Each foot of a small walking robot needs a cover over the servo that rolls its ankle, and left and right feet are mirror images; 80 covers a year. From the point on the floor under the ankle's pitch axis, on the foot's middle line 14 mm inboard of the roll axis (x backward), the servo's case fills x -18 to -54.7 between 2.5 and 22.5 mm up and is 40.4 mm wide, from 16.3 mm inboard to 24.1 mm outboard, and the ankle swings from x = -11.7 backward, while the sole inside the cover offers bosses 5.6 mm up at (-66, ±14) and (-19, ±30) for 2.9 mm tapping screws that reach 12.5 mm up. The servo is screwed down at one end only, so the cover must also keep its case from lifting when it stalls at 1.9 N m about an axis along x; the foot knocks against furniture indoors.

Holding the servo down is the structural task. If the screwed end took nothing, stall would lift the case's edge with 1.9 N m / 40.4 mm = 47 N. A rib 4 mm wide therefore crosses the whole inside at x = -21, 0.3 mm above the case.

The shell is a wedge with 2 mm walls, open below and behind; the toe cap's 0.6 mm step thins the front of the level roof to 1.4 mm. Its roof is 28 mm high and stays nearly level over the case, then slopes down to the toe. The rear edge stops at x = -12, just short of the swinging ankle.

Rib, screw bosses and outline are symmetrical, so one shape fits both feet. The front bosses rise to the roof; the rear ones are short lugs on the side walls.

It is printed upright in ABS, which keeps the supports inside and the curved sides smooth. Layers of 0.1 mm soften the steps on the sloping instep.

The model, in CadQuery:

```python
"""Foot shell."""

import cadquery as cq

SERVO_W = 20
FOOT_PLAN = [(-88, 21), (-55, 32), (-12, 36)]  # toe, crease and rear edge of the shell
SHELL_H, SHELL_WALL, TOE_H, TOE_LEAN = 28, 2, 19.5, 3.5
SHELL_STEP = [(-31, 40), (-29.5, 23), (-36.5, 8.5)]
HEEL_W = 68
ROLL_Z = 12.5
FOOT_SCREWS = [(x, side * y) for x, y in ((-66, 14), (-19, 30)) for side in (-1, 1)]
FOOT_BOSS_H = 5.6
FOOT_RIB_X, FOOT_RIB_W, FOOT_RIB_PLAY = -21, 4, 0.3  # across the shell, just over the roll servo's gear lid


def mirrored(half):
    """A closed outline from its points on the +y side."""
    return [*((x, -y) for x, y in half), *reversed(half)]


def foot_plan(inset):
    (toe, toe_y), (mid, mid_y), (rear, rear_y) = FOOT_PLAN
    return (
        cq.Workplane("XY")
        .moveTo(toe + inset, 0.6 * inset - toe_y)
        .threePointArc((mid, inset - mid_y), (rear, inset - rear_y))
        .lineTo(rear, rear_y - inset)
        .threePointArc((mid, mid_y - inset), (toe + inset, toe_y - 0.6 * inset))
        .close()
    )


def foot_body(inset):
    """The wedge of the foot's shell, or the room in it."""
    (toe, _), (crease, _), (rear, _) = FOOT_PLAN
    top = SHELL_H - inset
    side = (
        cq.Workplane("XZ")
        .polyline([(toe + inset, 0), (rear, 0), (rear, top), (crease + 2, top), (toe + TOE_LEAN + inset, TOE_H - 0.8 * inset)])
        .close()
        .extrude(HEEL_W, both=True)
        .edges(cq.selectors.NearestToPointSelector((crease + 2, 0, top)))
        .fillet(40)
    )
    return (
        foot_plan(inset)
        .extrude(SHELL_H)
        .intersect(side)
        .edges("not (<Z or >X)")
        .filter(lambda edge: abs(edge.Center().y) > 1 or edge.Center().x < toe + 8)
        .fillet(3.2 - inset)
    )


shell = foot_body(0).cut(foot_body(SHELL_WALL))

# the toe cap lies a step below the instep
step = (
    cq.Workplane("XY", origin=(0, 0, SHELL_H))
    .polyline(mirrored([*reversed(SHELL_STEP), (FOOT_PLAN[0][0], HEEL_W)]))
    .close()
    .extrude(0.6, both=True)
)
shell = shell.cut(step)

# a rib holds the roll servo's case down on the sole against its own torque
within = foot_body(SHELL_WALL / 2)
rib = (
    cq.Workplane("XY", origin=(FOOT_RIB_X, 0, ROLL_Z + SERVO_W / 2 + FOOT_RIB_PLAY))
    .rect(FOOT_RIB_W, 2 * FOOT_PLAN[-1][1])
    .extrude(SHELL_H)
)
shell = shell.union(rib.intersect(within))

for x, y in FOOT_SCREWS:
    boss = cq.Workplane("XY", origin=(x, y, FOOT_BOSS_H))
    if abs(y) > 20:  # the rear bosses are lugs on the wall
        side = 1 if y > 0 else -1
        boss = (
            boss.moveTo(-3.3, 0)
            .threePointArc((0, -side * 3.3), (3.3, 0))
            .lineTo(3.3, side * 4.6)
            .lineTo(-3.3, side * 4.6)
            .close()
            .extrude(9)
        )
    else:
        boss = boss.circle(3.3).extrude(SHELL_H)
    shell = shell.union(boss.intersect(within))

# the pilot holes for the tapping screws
pilots = (
    cq.Workplane("XY", origin=(0, 0, FOOT_BOSS_H))
    .pushPoints(FOOT_SCREWS)
    .circle(round(0.4 * 2.9, 2))
    .extrude(8)
)

result = shell.cut(pilots)
```
